We need the plate that closes a gear pocket and carries a wheel's motor. Datum: the axle and the housing joint, z = 0, positive towards the motor.

- Housing pocket: radius 55.5 round the countershaft, 63 above the axle, and 17.5 round the axle. M8 threads on a 69 circle at −5, −62, −118, −175°; dowels there at −33.5 and −146.5°; M6 at (±53, 100). The joint lies at the bottom of a recess 7.5 deep, with radius 62 round the countershaft, 42.5 round the axle and 9.5 round each M6.
- Countershaft: needle bearing 32 × 20, shaft 25; a pinion 31.2 across starts at z 28.
- Motor flange at z 27: 147 across, spigot 46 × 4, eight M6 on 136 from 22.5°, dowel at the bottom, 6.6 grease holes at 45 and 135°.
- Turning wheel: sidewall at z 10; ring mouth 166 bore. A seal 156 × 166 × 5 sits at z 22 to 27.

Loads: 4,905 N up at z 50; needle bearing 8.5 kN at peak. All joints hold grease. Make 1,000 yearly.

One piece has to reach up behind the tyre and also pass into the wheel's mouth. I cast it in ductile iron, in sand, because the stepped shape would waste much of a solid block.

The upper lobe is 8 mm thick and ends 2 mm short of the sidewall. Its two M6 screws are countersunk for that reason. Inside the wheel it becomes a disc of 164.5, 0.75 mm clear of the 166 mouth all round, stepped down to 156 for the seal.

The four M8 heads seat 15 mm below the motor's face and clamp 12 mm of iron. A seat of 19 × 1.5 round each hole takes an O-ring, so grease can't follow the screws. A groove 2.5 wide and 1.4 deep takes the pocket's O-ring.

The joint, its two dowel holes and both bores are cut in one set-up, which keeps the 63 mm gear centres true. Behind the needle bearing the bore narrows to 26, short of the pinion.

CAD program (CadQuery, mm):

```python
"""Gear cover.

A station is a z, with 0 in the tyre's middle, so the housing joint, which is z = 0 in the brief, lies at -50 here.
"""

import math
import cadquery as cq

CENTRES = 63
CLEARANCE = {4: 4.5, 5: 5.5, 6: 6.6, 8: 9}
COUNTERBORE = {4: 8, 5: 9, 8: 14}
COVER_SCREW = (8, 25)
EAR_SCREW = (6, 20)
CASE_SCREW = (6, 20)
COUNTERSINK = {4: 9.1, 6: 13.5}  # for ISO 10642
DOWEL_D = 5
DOWEL_DEPTH = 9
NEEDLES = (25, 32, 20)  # HK2520: 19 kN dynamic, 32.5 kN static, against 3.3 kN at the rated torque and 8.5 at the peak
WHEEL_SEAL = (156, 166, 5)  # a size that the seal's maker moulds to order
MOUTH, SEAL_LEAD_IN = 0.5, 0.8  # chamfers at bores, and at the wheel seal's seat
JOINT = -50  # the face that takes the gear cover
DISC_D, DISC_FACE, COVER_NAVE_R, NAVE_FACE = 164.5, -38, 45.5, -41
DISC_BACK, COVER_FACE, LOBE_FACE = -28, -23, -42
PAD_R = 61.5
PAD_NAVE_R = 42
PAD_BLEND = 10
EAR, EAR_R = (53, 100), 9
CORD_R, CORD_NAVE_R, CORD_BLEND, CORD_GROOVE = 58.3, 26.3, 6, (2.5, 1.4)
COVER_CIRCLE, COVER_ANGLES, COVER_DOWEL_ANGLES, COVER_GRIP = 69, (-5, -62, -118, -175), (-33.5, -146.5), 12
PILOT_D = 46
NEEDLE_SUNK, PINION_HOLE = 0.3, 26
GREASE_WAY_D, GREASE_WAY_ANGLES = 6.6, (45, 135)  # air and grease pass between the two gear chambers
SCREW_SEAL_SEAT = (19, 1.5)  # for the O-ring that keeps grease from a screw's hole
CASE_CIRCLE, CASE_SCREWS = 136, 8
NEEDLE_PRESS = 0.025
NEEDLE_SEAT_D = NEEDLES[1] - NEEDLE_PRESS


def polar(diameter, angle):
    return diameter / 2 * math.cos(math.radians(angle)), diameter / 2 * math.sin(math.radians(angle))


def circle_of(diameter, count, start=0):
    return [polar(diameter, start + 360 * k / count) for k in range(count)]


COUNTER = (0, CENTRES)
EARS = [(side * EAR[0], EAR[1]) for side in (-1, 1)]
COVER_HOLES = [polar(COVER_CIRCLE, a) for a in COVER_ANGLES]
COVER_DOWELS = [polar(COVER_CIRCLE, a) for a in COVER_DOWEL_ANGLES]
CASE_HOLES = circle_of(CASE_CIRCLE, CASE_SCREWS, 180 / CASE_SCREWS)
CASE_DOWEL = polar(CASE_CIRCLE, -90)
GREASE_WAYS = [polar(CASE_CIRCLE, a) for a in GREASE_WAY_ANGLES]
CASE_TAP = 9.5


def station(z, way=1):
    """The workplane at a station, facing along the axle (+1) or against it (-1); holes go in behind it."""
    return cq.Workplane(cq.Plane((0, 0, z), (1, 0, 0), (0, 0, way)))


def on_face(body, z, points, way=1):
    return body.copyWorkplane(station(z, way)).pushPoints([(x, way * y) for x, y in points])


def blended(z, circles, blend_r):
    """The outline round a chain of overlapping circles (centre, radius), listed anticlockwise, with a radius at each meeting."""
    chain, touches = [(cq.Vector(*centre), r) for centre, r in circles], []
    for (a, ra), (b, rb) in zip(chain, chain[1:] + chain[:1]):
        span, way = (b - a).Length, (b - a).normalized()
        along = ((ra + blend_r) ** 2 - (rb + blend_r) ** 2 + span**2) / (2 * span)
        middle = a + way * along + cq.Vector(way.y, -way.x) * math.sqrt((ra + blend_r) ** 2 - along**2)
        touches.append((a + (middle - a).normalized() * ra, b + (middle - b).normalized() * rb))
    first = touches[-1][1]
    wire = station(z).moveTo(first.x, first.y)
    for k, (centre, r) in enumerate(chain):
        start, (end, onward) = touches[k - 1][1] - centre, touches[k]
        from_angle = math.atan2(start.y, start.x)
        to_angle = math.atan2(end.y - centre.y, end.x - centre.x)
        half_way = from_angle + (to_angle - from_angle) % (2 * math.pi) / 2
        crown = centre + cq.Vector(math.cos(half_way), math.sin(half_way)) * r
        wire = wire.threePointArc(crown, end).tangentArcPoint(onward, relative=False)
    return wire.close()


def pad_outline(z, nave_r=PAD_NAVE_R):
    """The cover's pad: round the axle, round the large gear, and two ears for the upper screws."""
    top = (COUNTER, PAD_R)
    return blended(z, [((0, 0), nave_r), top, (EARS[1], EAR_R), top, (EARS[0], EAR_R), top], PAD_BLEND)


def cord_outline(z, grow=0):
    return blended(z, [((0, 0), CORD_NAVE_R + grow), (COUNTER, CORD_R + grow)], CORD_BLEND - grow)


# the pad, which steps back to the disc's rim
within_disc = station(LOBE_FACE).circle(DISC_D / 2).extrude(DISC_FACE - LOBE_FACE)
lobe = pad_outline(LOBE_FACE).extrude(DISC_FACE - LOBE_FACE).intersect(within_disc)
nave = pad_outline(NAVE_FACE, COVER_NAVE_R).extrude(DISC_FACE - NAVE_FACE).intersect(within_disc)

# the disc, with the wheel seal's seat
disc = station(DISC_FACE).circle(DISC_D / 2).extrude(DISC_BACK - DISC_FACE)
seal_seat = (
    station(DISC_BACK)
    .circle(WHEEL_SEAL[0] / 2)
    .extrude(COVER_FACE - DISC_BACK)
    .faces(">Z")
    .edges()
    .chamfer(SEAL_LEAD_IN)
)

cover = pad_outline(JOINT).extrude(LOBE_FACE - JOINT).union(lobe).union(nave).union(disc).union(seal_seat)

# the cord's groove
groove = (
    cord_outline(JOINT, CORD_GROOVE[0] / 2)
    .extrude(CORD_GROOVE[1])
    .cut(cord_outline(JOINT, -CORD_GROOVE[0] / 2).extrude(CORD_GROOVE[1]))
)
cover = cover.cut(groove)

# bores
cover = on_face(cover, COVER_FACE, [(0, 0)]).cskHole(PILOT_D, PILOT_D + 2 * MOUTH, 90)
cover = on_face(cover, JOINT, [COUNTER], -1).cboreHole(PINION_HOLE, NEEDLE_SEAT_D, NEEDLES[2] + NEEDLE_SUNK)
cover = on_face(cover, JOINT, [COUNTER], -1).cskHole(NEEDLE_SEAT_D, NEEDLE_SEAT_D + 2 * MOUTH, 90, 1)

# screws, grease ways and dowels
cover = on_face(cover, COVER_FACE, COVER_HOLES).cboreHole(
    CLEARANCE[COVER_SCREW[0]], COUNTERBORE[COVER_SCREW[0]], COVER_FACE - JOINT - COVER_GRIP
)
cover = on_face(cover, COVER_FACE, COVER_HOLES).hole(*SCREW_SEAL_SEAT)
cover = on_face(cover, LOBE_FACE, EARS).cskHole(CLEARANCE[EAR_SCREW[0]], COUNTERSINK[EAR_SCREW[0]], 90)
cover = on_face(cover, COVER_FACE, GREASE_WAYS).hole(GREASE_WAY_D)
cover = on_face(cover, COVER_FACE, CASE_HOLES).hole(CASE_SCREW[0], CASE_TAP)
cover = on_face(cover, JOINT, COVER_DOWELS, -1).hole(DOWEL_D, DOWEL_DEPTH)
cover = on_face(cover, COVER_FACE, [CASE_DOWEL]).hole(DOWEL_D, DOWEL_DEPTH)

result = cover
```
